A 47 mm cable harness passes through the hollow elbow joint of a painting robot and must be kept from the gears and grease around it. Design the tube that does this. It is fixed to the reducer's output, in a recess 100 mm across and 12 mm deep with four M5 threads, 10 mm deep, on an 86 mm circle. The recess floor is the datum; it has an O-ring groove up to 76 mm across and a 72 mm hole.

Behind the floor, a gear with a 74 mm bore spins round the tube at up to 980 rpm. From 97 to 105 mm behind it, a 70 × 85 × 8 lip seal in the housing runs on the tube at 160°/s. The next link bolts flat over the recess, so nothing may stand out of it. One per robot, 400 a year.

The lip seal sets the outside at 70 mm, which leaves 2 mm to the spinning gear. With a 4 mm wall the bore is 62 mm, so the harness has 15 mm to spare and can twist without rubbing hard. The tube reaches 109 mm behind the datum, 4 mm past the seal. Over the last 3.5 mm the outside tapers to 66 mm, at about 30°, to lead the lip on: a plain 0.5 mm chamfer leaves the face 69 mm across, which can cut or fold the lip when the tube is pushed through the seal. The taper starts 0.5 mm past the seal, and a 1 mm radius there leaves no sharp edge for the lip to cross.

A 5 mm flange fills the recess and centres the tube. With 5 mm screw heads on it, the stack is 10 mm high and stays 2 mm below the rim. The flange also covers the O-ring.

It is turned from C45 hollow bar, which saves boring out most of the metal, and the four holes are drilled in a jig. Zinc plating stops rust. I leave the seal's track unhardened because it moves slowly: 0.035 m × 2.8 rad/s = 0.1 m/s. Wear of the plating under the lip still has to be tested.

The model, in CadQuery:

```python
"""Short cable tube."""

import cadquery as cq

LEAD_IN = 0.5
PLAY = 0.04  # pilots and slip fits; comes off the shaft
CLEARANCE = {3: 3.4, 4: 4.5, 5: 5.5, 6: 6.6, 8: 9, 10: 11, 12: 13.5, 16: 17.5, 20: 22}
ELBOW_BEHIND, ELBOW_AHEAD = 18, 55
GEAR_ROOM = 36
TUBE_D, TUBE_BORE, TUBE_FLANGE, TUBE_FLANGE_T, TUBE_CIRCLE, TUBE_SUNK = 70, 62, 100, 5, 86, 12
TUBE_SEAL = (70, 85, 8)
SEAL_LEAD_D, SEAL_LEAD_L, SEAL_LEAD_R = 66, 3.5, 1  # the taper that leads the seal's lip on, and the radius where it starts

length = ELBOW_AHEAD - TUBE_SUNK + ELBOW_BEHIND + GEAR_ROOM + TUBE_SEAL[2] + 4
bore_r = TUBE_BORE / 2
flange_r = (TUBE_FLANGE - PLAY) / 2

tube = (
    cq.Workplane("XZ")
    .polyline([
        (bore_r + LEAD_IN, -length),
        (SEAL_LEAD_D / 2, -length),
        (TUBE_D / 2, SEAL_LEAD_L - length),
        (TUBE_D / 2, 0),
        (flange_r - LEAD_IN, 0),
        (flange_r, LEAD_IN),
        (flange_r, TUBE_FLANGE_T - LEAD_IN),
        (flange_r - LEAD_IN, TUBE_FLANGE_T),
        (bore_r + LEAD_IN, TUBE_FLANGE_T),
        (bore_r, TUBE_FLANGE_T - LEAD_IN),
        (bore_r, LEAD_IN - length),
    ])
    .close()
    .revolve(360, (0, 0, 0), (0, 1, 0))
)
tube = (
    tube.edges()
    .filter(lambda e: abs(e.Center().z - (SEAL_LEAD_L - length)) < 0.1)
    .fillet(SEAL_LEAD_R)
)

bolt_holes = (
    cq.Workplane("XY")
    .polarArray(TUBE_CIRCLE / 2, 45, 360, 4)
    .circle(CLEARANCE[5] / 2)
    .extrude(TUBE_FLANGE_T)
)

result = tube.cut(bolt_holes)
```
